Each end of an alternator's welded steel barrel needs a bolting flange. The barrel is 806 mm outside, and the flange has to end flush with it.

A cast housing is bolted against each end. Its own flange is 880 outside and 20 thick, with twelve clearance holes for M12 on a 845 circle, the first 15 degrees from the horizontal. The bolts are 40 long under the head, go in from the housing's side and must be tightened from there alone.

The joint passes up to 6.2 kN m of torque and must be square to the barrel's axis, because the housings centre the rotor with a 3 mm air gap. Two per machine, 300 a year.

A ring this thin is wasteful to cut from plate: it would use about an eighth of an 880 square. I roll S235 flat bar on edge, butt-weld it and bore it to 806.3, so that it slips over the barrel for welding.

The outside is 880, to match the housing. The ring is 20 thick. A 40 mm bolt through a 20 mm flange leaves 20 mm of thread, well over one diameter, so tapped holes replace the nuts. Torque puts only 6200 / 0.4225 / 12 = 1.2 kN across each bolt.

Welding pulls the ring out of true. It is therefore faced and tapped only after it has been welded to the barrel and the frame has been stress-relieved. That makes the face square to the axis.

The model, in OpenSCAD:

```openscad
// Barrel ring.

$fn = 96;

BARREL_OD = 806;
RING_OD = 880;
RING_T = 20;
RING_CIRCLE = 845;
RING_BOLTS = 12;
RING_FN = 240;

// Places children on a circle about the origin.
module bolt_circle(circle, count, start = 0) {
    for (k = [0 : count - 1])
        rotate(start + k * 360 / count)
            translate([circle / 2, 0])
                children();
}

module ring_profile() {
    difference() {
        circle(d = RING_OD, $fn = RING_FN);
        circle(d = BARREL_OD + 0.3, $fn = RING_FN);
        bolt_circle(RING_CIRCLE, RING_BOLTS, 180 / RING_BOLTS)
            circle(d = 12);
    }
}

// The ring's axis lies along x.
rotate([90, 0, 90])
    linear_extrude(height = RING_T)
        ring_profile();
```
